A thumb lever drives the dosing pawl of a hand-held dispenser. Each press swings it 42°, from 15° above level to 27° below. Distances are in mm from its shaft.
- Shaft: 3 diameter, between housing bosses 9.4 apart.
- Pawl: 5 wide, hung on a 2.5 pin 9 from the shaft, 21° above level at rest.
- Selector strip: passes upright 12.5 to 14 out, 1.2 to 2.8 in front of the middle plane.
- Return spring: 4 outside, 2.9 inside, pushing up 9.1 out and 5 in front of the middle. 4.4 N at rest, 9.7 N pressed.
- Housing: 14.4 wide inside; the lever leaves it about 18 out through a slot 11.4 wide, whose upper edge stops it.
- Thumb: 25 N anywhere outside the housing, up to 42 out.
- Wiped with 70 % ethanol.
- Quantity: 3,000 a year.

The lever is forked, because pawl and selector strip both pass through its middle. The slot is 5.4 mm wide at the pawl and 6.4 mm at the strip. There the cheeks are 2.3 mm thick, and the slot's outer end, 18 mm from the shaft, is the weak section. With the thumb at 42 mm on the middle line, 25 × 24 N·mm over about 18 mm³ gives 33 MPa. At the pad's edge, 7 mm off that line, the thumb also twists the fork by 25 × 7 = 175 N·mm. The cheeks, 8.7 mm apart between centres, take this as 20 N up on one and down on the other. Over half the slot's length of 14 mm that is 140 N·mm on a cheek's 9 mm³, another 16 MPa, so the worst is about 49 MPa. PBT-GF30 carries that with a good margin.

It is moulded with one slide, which forms both pin holes in line. The pad is 14 mm wide and 4.4 mm thick, hollowed from below to 2.2 mm walls so that it cools evenly. The edges under the thumb are rounded.

The arm narrows to 11 mm for the housing's slot. A dome of 1.65 mm radius sits in the spring's end and lets the lever tilt on it. The hub is 9 mm wide, which leaves 0.2 mm a side between the bosses.

The part in OpenSCAD (millimetres):

```openscad
// Lever, drawn level with its shaft along y through the origin; front is -y. At rest it is tilted 15° up from here.

$fn = 96;

PLAY = 0.2;
DRAFT = 0.5;
SHAFT_D = 3;
PIN_HOLE = 2.6;
LEVER_ANGLE = 15;
SWING = 42;
PAD = [21, 42.3];
PAD_T = 4.4;
PAD_Y = 7;
ARM_Y = 5.5;
HUB_R = 2.7;
HUB_Y = 4.5;
BELLY = -1.6;
CRANK = 9;
CRANK_ANGLE = SWING / 2 - LEVER_ANGLE;
LEVER_HOLES = [[0, 0, SHAFT_D + PLAY], [CRANK * cos(CRANK_ANGLE), CRANK * sin(CRANK_ANGLE), PIN_HOLE]];
PAWL_T = 5;
DOME_R = 1.65;
DOME_Y = -5;
LIFTER_Y = -2;
LIFTER_T = 1.6;
LIFTER_WAY = LIFTER_Y - LIFTER_T / 2 - PLAY;

// Closes a line along +x with its mirror image, clockwise
function both_sides(line) = concat(line, [for (i = [len(line) - 1 : -1 : 0]) [line[i].x, -line[i].y]]);

// Unit normal to the right of the way from a to b
function normal(a, b) = [b.y - a.y, a.x - b.x] / norm(b - a);

// Moves the sides of a clockwise polygon inwards by d
function inset(points, d) = let (n = len(points)) [
    for (i = [0 : n - 1])
        let (
            before = normal(points[(i + n - 1) % n], points[i]),
            after = normal(points[i], points[(i + 1) % n])
        )
        points[i] + d * (before + after) / (1 + before * after)
];

// A clockwise polygon extruded to z = -h and h, narrowing by the draft from z = 0
module drafted(points, h, angle = DRAFT) {
    n = len(points);
    far = inset(points, h * tan(angle));
    polyhedron(
        points = [
            for (p = far) [p.x, p.y, -h],
            for (p = points) [p.x, p.y, 0],
            for (p = far) [p.x, p.y, h]
        ],
        faces = [
            [for (i = [n - 1 : -1 : 0]) i],
            for (k = [0, n], i = [0 : n - 1])
                [k + i, k + (i + 1) % n, k + n + (i + 1) % n],
            for (k = [0, n], i = [0 : n - 1])
                [k + i, k + n + (i + 1) % n, k + n + i],
            [for (i = [0 : n - 1]) 2 * n + i]
        ]
    );
}

// A post or hole along y
module boss(x, z, d) {
    translate([x, 0, z])
        rotate([90, 0, 0])
            cylinder(h = 2 * PAD_Y, d = d, center = true);
}

// A post along y with rounded ends, for one corner of the pad
module pad_corner(x, z, r, blend = 0.8) {
    translate([x, 0, z])
        rotate([90, 0, 0])
            rotate_extrude()
                polygon([
                    [0, -PAD_Y],
                    for (a = [-90 : 5 : 0]) [r - blend + blend * cos(a), blend - PAD_Y + blend * sin(a)],
                    for (a = [0 : 5 : 90]) [r - blend + blend * cos(a), PAD_Y - blend + blend * sin(a)],
                    [0, PAD_Y]
                ]);
}

module pad() {
    hull() {
        for (z = [0.9, PAD_T - 0.9])
            pad_corner(PAD[0] + 0.9, z, 0.9);
        for (z = [1.8, PAD_T - 1.8])
            pad_corner(PAD[1] - 1.8, z, 1.8);
    }
}

// A rounded rectangle around x, narrowing upwards from z = -1
module pocket(x, length, width, r = 1, angle = 3) {
    h = PAD_T - 2.2 + 1;
    hull()
        for (i = [-1, 1], j = [-1, 1])
            translate([x + i * (length / 2 - r), j * (width / 2 - r), -1])
                cylinder(h = h, r1 = r, r2 = r - h * tan(angle));
}

edge = [[-HUB_R - 1, HUB_Y], [3.5, HUB_Y], [7, 6.8], [12, 6.8], [14, ARM_Y], [PAD[0] + 1, ARM_Y]];
fork = [[4, PAWL_T / 2 + PLAY], [10.6, PAWL_T / 2 + PLAY], [11.2, PLAY - LIFTER_WAY], [18.1, PLAY - LIFTER_WAY]];

module arm() {
    intersection() {
        union() {
            boss(0, 0, 2 * HUB_R);
            rotate([90, 0, 0])
                linear_extrude(2 * PAD_Y, center = true)
                    polygon([
                        [0, -HUB_R], [5, BELLY], [13, BELLY], [PAD[0], 0],
                        [PAD[1], 0], [PAD[1], PAD_T], [7, PAD_T], [0, HUB_R]
                    ]);
        }
        drafted(both_sides(edge), 5);
    }
}

difference() {
    union() {
        difference() {
            union() {
                arm();
                pad();
            }
            // Hollow under the pad, fork for pawl and lifter, dome for the spring
            pocket((PAD[0] + PAD[1]) / 2, PAD[1] - PAD[0] - 4.4, 2 * PAD_Y - 4.4);
            pocket((PAD[0] + PAD[1]) / 2 - 7.5, 8, 2 * ARM_Y - 4.4);
            drafted(both_sides(fork), 5, angle = -DRAFT);
        }
        translate([CRANK, DOME_Y, BELLY])
            sphere(DOME_R);
    }
    for (hole = LEVER_HOLES)
        boss(hole[0], hole[1], hole[2]);
}
```
